- Upper half of a clamp that grips an underwater vehicle's data tether, so that a tug doesn't reach the connector.
- Datum: the lower half's flat top, 32 × 20 mm with 9 mm corners.
- Lower half: a half-round groove of 2.6 mm radius runs across the 20 mm way, through the datum's centre. M4 threaded inserts lie 10 mm to each side of it, flush with the face.
- Tether: 6 mm diameter, soft jacket, data pairs inside that must not be crushed.
- Screws: M4 × 12, button head, 7.6 mm across. The inserts are 6 mm long.
- Pull along the tether: up to 127 N, the vehicle's full thrust ahead against a snag.
- Nothing may catch a loose line.
- Wet, outdoors; 1 a year.

The grip must be firm but limited, so the groove sets it and not the screwdriver. This half repeats the 2.6 mm radius. When the two flat faces meet, the bore is 5.2 mm and the 6 mm tether is squeezed by 13%, however hard the screws are turned.

The block covers the lower half's 32 × 20 mm face and is 12 mm high. Its upright and top edges are rounded to 9 mm, so a loose line slides over it. The screw heads sink into 8.4 mm wells and bear on 6 mm of nylon, which leaves 6 mm of thread for the inserts.

I print it in PA12, which suits a single rounded piece and stands pool water. Whether the squeeze holds 127 N depends on the jacket, so it needs a pull test.

The part in FreeCAD (millimetres):

```python
"""Tether clamp."""

import FreeCAD as App
import Part
from FreeCAD import Vector

BOTH = (1, -1)
CLEAR = {3: 3.4, 4: 4.5, 5: 5.5, 6: 6.6}
LOBE_W = 32
LOBE_R = 9
CLAMP = (20, 12)
CLAMP_SEAT = 6
CLAMP_BORE = 5.2


def drilled(shape, points, z, d, depth):
    for x, y in points:
        shape = shape.cut(Part.makeCylinder(d / 2, depth, Vector(x, y, z - depth)))
    return shape


CLAMP_BOLTS = [(s * 10, 0) for s in BOTH]


def lobe(depth, height):
    knob = Part.makeBox(LOBE_W, depth, height, Vector(-LOBE_W / 2, -depth / 2, 0))
    # upright and top edges
    edges = [e for e in knob.Edges if e.CenterOfMass.z > height / 4]
    return knob.makeFillet(LOBE_R, edges)


def clamp_groove(shape):
    groove = Part.makeCylinder(
        CLAMP_BORE / 2, CLAMP[0], Vector(0, -CLAMP[0] / 2, 0), Vector(0, 1, 0)
    )
    return shape.cut(groove)


clamp = lobe(*CLAMP)
clamp = clamp_groove(clamp)
clamp = drilled(clamp, CLAMP_BOLTS, CLAMP_SEAT, CLEAR[4], CLAMP_SEAT)
clamp = drilled(clamp, CLAMP_BOLTS, CLAMP[1], 8.4, CLAMP[1] - CLAMP_SEAT)

result = clamp
Part.show(result)
```
